- One of three claws by which a robot grapple pulls itself on to a fixture.
- Datum: the claw's pivot axis, x = 0, z = 0; x points away from the grapple's axis, z toward the fixture. Sizes in mm, claw shut.
- Pivot: a Ø6 pin fixed in a bracket, between cheeks 38.6 apart.
- Drive: a strut of Ø16 comes from −x to a Ø6 knee pin at x = −2, z = 20. It turns 18° against the claw and ends up to 7 beyond the knee pin.
- Fixture: a hardened lip, top at z = 52, inner edge at x = 19. Screw heads stand on it from x = 28.2.
- Open, the claw is swung 16° inward. It must then clear a round boss at x = −26.5 and pass inside the lip with 7 to spare.
- Pull on the lip 4.8 kN, with sliding. 24 a year.

The claw is a flat profile, so it is milled on its side from 420 bar, 38 mm wide for the 38.6 mm bracket. The whole piece needs strength; the hook, which slides on the lip, is also induction hardened and has a dry film on its underside.

The hook's tip ends at x = 27. That overlaps the lip by 8 mm, stops short of the screw heads, and passes the lip by 7.6 mm when open. The back of the head ends at x = −10, which swings in to about 2.1 mm from the boss.

The weakest place is the hook's root, about 6.7 mm thick. With the pull 12 mm out, 4,800 × 12 / (38 × 6.7² / 6) gives about 200 MPa. An 8.5 mm radius fills the throat there.

A slot 17 mm wide lets the strut in from behind. Its floor lies 7.5 mm beyond the knee pin, and a 2.5 mm skin closes the front; over the slot's top 3 mm, where the front slopes back, it thins to about 1.3 mm. The knee pin is a press fit; the pivot hole has 0.1 mm of play.

CAD program (build123d, mm):

```python
"""Claw, shut, drawn from the grapple's axis (x = 0) and flange (z = 0); the pivot axis, the brief's datum, lies at x = 58, z = 136."""

from build123d import *

PRESS = 0.02  # the hole of a hardened m6 pin is reamed so far under
CLAW_W = 38
CLAW_HUB_R = 8
LIP_Z = 188
THROAT_R, CLAW_TIP_R = 61, 85
PIVOT = (58, 136)
PIVOT_D = 6
KNEE = (56, 156)
KNEE_D = 6
PIN_PLAY = 0.1
CLAW_SLOT_Z, CLAW_SLOT_R, CLAW_SLOT_W = (141, 166), 63.5, 17
BRACKET_TOP = 163
ON_BASE = (Align.CENTER, Align.CENTER, Align.MIN)


def rods(places, diameter, start, end, plane=Plane.XY, mode=Mode.ADD):
    with Locations(*[plane.location * Pos(x, y, min(start, end)) for x, y in places]):
        Cylinder(diameter / 2, abs(end - start), align=ON_BASE, mode=mode)


def holes(places, diameter, start, end, plane=Plane.XY):
    rods(places, diameter, start, end, plane, Mode.SUBTRACT)


back, front = PIVOT[0] - CLAW_HUB_R, PIVOT[0] + CLAW_HUB_R
neck, throat, tip, heel, nape = (THROAT_R, 176), (THROAT_R, LIP_Z), (CLAW_TIP_R, LIP_Z), (48, 191), (back, 172)
with BuildPart() as part:
    with BuildSketch(Plane.XZ) as profile:
        with BuildLine():
            Polyline((front, PIVOT[1]), (front, BRACKET_TOP), neck, throat, tip, (CLAW_TIP_R, 191.5), (77, 196), heel, nape, (back, PIVOT[1]))
            CenterArc(PIVOT, CLAW_HUB_R, 180, 180)
        make_face()
        for corner, radius in ((throat, 8.5), (neck, 14), (nape, 20), (heel, 1.5), (tip, 1)):
            fillet(profile.vertices().sort_by_distance(corner)[0], radius)
    extrude(amount=CLAW_W / 2, both=True)
    with BuildSketch(Plane.YZ.offset(CLAW_SLOT_R)):
        with Locations((0, sum(CLAW_SLOT_Z) / 2)):
            RectangleRounded(CLAW_SLOT_W, CLAW_SLOT_Z[1] - CLAW_SLOT_Z[0], 5.2)
    extrude(amount=-2 * CLAW_HUB_R, mode=Mode.SUBTRACT)
    holes([PIVOT], PIVOT_D + PIN_PLAY, -CLAW_W, CLAW_W, Plane.XZ)
    holes([KNEE], KNEE_D - PRESS, -CLAW_W, CLAW_W, Plane.XZ)

result = part.part
```
